A robot vacuum's wheel arm swings 22° about a pin that goes in through the robot's side wall and must come out again for repair. From the shoulder at the bottom of the plastic chassis' 4.0 mm bore, the pin crosses a cheek from 0 to 3.5 mm, the arm's 4.1 mm bore from 3.9 to 35 mm, a second cheek from 35.5 to 39 mm, and the side wall from 47 mm to its outer face at 52 mm; a 2.2 mm hole behind the shoulder admits a drift. Expect up to 30 N across the pin, dust and damp, and a need for 100,000 a year.

At 100,000 a year a plain steel pin is cheapest cold-headed from wire, and nickel plating keeps the damp off.

The diameter is 3.95 mm, which slides through the cheeks and leaves 0.15 mm for the arm to turn on. Taken as a point load midway between cheeks 32 mm apart, 30 N gives 240 N mm, or 240 / 6.05 = 40 MPa, so the steel is lightly loaded.

The pin has no head. It is 51 mm long and ends 1 mm inside the wall's face, so nothing stands out of the robot's side. The last 4 mm are knurled to 4.05 mm and grip the side wall. With the knurl at the outer end, it never scrapes through the bores that the arm depends on.

The inner end tapers to 2.75 mm over 0.8 mm, which finds the arm's bore when the parts aren't quite in line. It still covers the drift hole, so a punch can push it out.

The model, in CadQuery:

```python
"""Pivot pin. z = 0 is its point; the outer end is knurled."""

import cadquery as cq

PIVOT_D = 4
PIVOT_LENGTH = 51
PIVOT_KNURL = 4


def pivot_pin_profile():
    r, knurl = PIVOT_D / 2 - 0.025, PIVOT_LENGTH - PIVOT_KNURL
    return [(0, 0), (r - 0.6, 0), (r, 0.8), (r, knurl), (r + 0.05, knurl + 0.3), (r + 0.05, PIVOT_LENGTH), (0, PIVOT_LENGTH)]


pin = cq.Workplane("YZ").polyline(pivot_pin_profile()).close().revolve(360, (0, 0), (0, 1))

result = pin
```
